A wheel is wanted that passes up to 1.5 N·m to the pinion on which it is fixed, in the greased gear room of a steering servo. Zero is the shoulder on which it rests, z up. Above the shoulder the pinion has a stub 2.3 mm long: 11 teeth of module 0.5, shift +0.5, turned down to 5.9 mm, with 4.75 mm roots; the full teeth below are 6.9 mm across. The driver, 9.6 mm away, has 10 teeth of module 0.4, shift +0.5, from −0.35 to 2.5, and pushes with 196 N at stall. Other gears lie below −0.35, and a 4.5 mm bush on the driver's axis comes down to 2.55. On the far side, 11.25 mm away, stands a 6.6 mm shaft. It turns at up to 343 rpm, and the yearly need is 2,000.

Centres of 9.6 mm at module 0.4 call for 48 teeth in all, so the wheel has 38, with −0.5 shift to match the driver. That makes it 15.6 mm across and leaves 0.15 mm to the neighbouring shaft.

The face is 2.3 mm, the full length of the stub, with 0.35 mm free below and 0.25 mm under the driver's bush. Tooth load is 196 / (2.3 × 0.4) = 213 MPa before the form factor, so I use 16MnCr5, turned, hobbed, case-hardened, ground flat and nickel-plated.

A round press fit on so small a stub would have to hold 1.5 N·m by friction. I broach a toothed hole instead, so the flanks carry the torque. It is 0.015 mm tight on the flanks only and clear at tips and roots. The end that faces the shoulder is countersunk to lead the stub in.

The part in CadQuery (millimetres):

```python
"""Third wheel, drawn upside down: the countersunk end, here at z = 2.3, is the one that rests on the pinion's shoulder."""

from math import acos, cos, pi, radians, sin, tan
import cadquery as cq

PRESSURE_ANGLE, BACKLASH, TOPPING, TOOTH_CHAMFER = 20, 0.02, 0.1, 0.15  # a pinion's tips are topped by a tenth of the module


class Gear:
    def __init__(self, module, teeth, shift, backlash):
        self.module = module
        self.teeth = teeth
        self.shift = shift
        self.backlash = backlash


def gear_pair(module, few, many, shift, backlash=BACKLASH):
    return Gear(module, few, shift, backlash), Gear(module, many, -shift, backlash)


SECOND_PINION, THIRD_WHEEL = gear_pair(0.4, 10, 38, 0.5)
THIRD_PINION, OUTPUT_WHEEL = gear_pair(0.5, 11, 34, 0.5, BACKLASH / 2)


def tip_r(gear):
    return gear.module * (gear.teeth / 2 + 1 + gear.shift - (TOPPING if gear.shift > 0 else 0))


def root_r(gear):
    return gear.module * (gear.teeth / 2 - 1.25 + gear.shift)


THIRD_FACE = 2.3
THIRD_STUB_D = 5.9
STUB_PRESS = 0.015
STUB_ROOM = 0.12
STUB_SINK = 0.15


def polar(radius, angle):
    return radius * cos(angle), radius * sin(angle)


def tooth_outline(gear, tip, thinner=0.0, room=0.0):
    """Involute teeth up to the radius tip, with rounded roots; one tooth points along +x. room raises the roots and crowns the tips."""
    alpha, pitch = radians(PRESSURE_ANGLE), 2 * pi / gear.teeth
    base = gear.module * gear.teeth / 2 * cos(alpha)
    root = root_r(gear) + room
    foot = root + gear.module / 4
    thickness = gear.module * (pi / 2 + 2 * gear.shift * tan(alpha)) - gear.backlash - thinner

    def half(radius):
        roll = acos(min(base / radius, 1))
        return thickness / (gear.module * gear.teeth) + tan(alpha) - alpha - tan(roll) + roll

    start = max(base, foot)
    radii = [start + (tip - start) * share for share in (0, 0.15, 0.4, 0.7, 1)]
    outline = cq.Workplane("XY").moveTo(*polar(foot, -half(start)))
    for turn in (n * pitch for n in range(gear.teeth)):
        if foot < base:
            outline = outline.lineTo(*polar(base, turn - half(base)))
        outline = (
            outline.spline([polar(r, turn - half(r)) for r in radii[1:]], includeCurrent=True)
            .threePointArc(polar(tip + room, turn), polar(tip, turn + half(tip)))
            .spline([polar(r, turn + half(r)) for r in radii[-2::-1]], includeCurrent=True)
        )
        if foot < base:
            outline = outline.lineTo(*polar(foot, turn + half(base)))
        outline = outline.threePointArc(polar(root, turn + pitch / 2), polar(foot, turn + pitch - half(start)))
    return outline.close()


def stub_socket(pinion, stub_d):
    """The toothed hole of a wheel, tight on the flanks of its pinion's shortened teeth."""
    return tooth_outline(pinion, (stub_d + STUB_ROOM) / 2, STUB_PRESS, STUB_ROOM)


def rim_profile(radius, height, edge=TOOTH_CHAMFER):
    return [(radius - edge, 0), (radius, edge), (radius, height - edge), (radius - edge, height)]


THIRD_WHEEL_PROFILE = rim_profile(tip_r(THIRD_WHEEL), THIRD_FACE)


def blank(profile):
    """A round piece, from the (radius, z) points of its rim."""
    points = [(0, profile[0][1]), *profile, (0, profile[-1][1])]
    return cq.Workplane("XZ").polyline(points).close().revolve(360, (0, 0, 0), (0, 1, 0))


gear = THIRD_WHEEL
profile = THIRD_WHEEL_PROFILE
pinion = THIRD_PINION
stub_d = THIRD_STUB_D

height = profile[-1][1]
teeth = tooth_outline(gear, tip_r(gear) + gear.module / 20).extrude(height)
wheel = (
    blank(profile)
    .intersect(teeth)
    .faces(">Z")
    .workplane(origin=(0, 0, height))
    .cskHole(2 * root_r(pinion), stub_d + 2 * STUB_SINK, 90)
    .cut(stub_socket(pinion, stub_d).extrude(height))
)

result = wheel
```
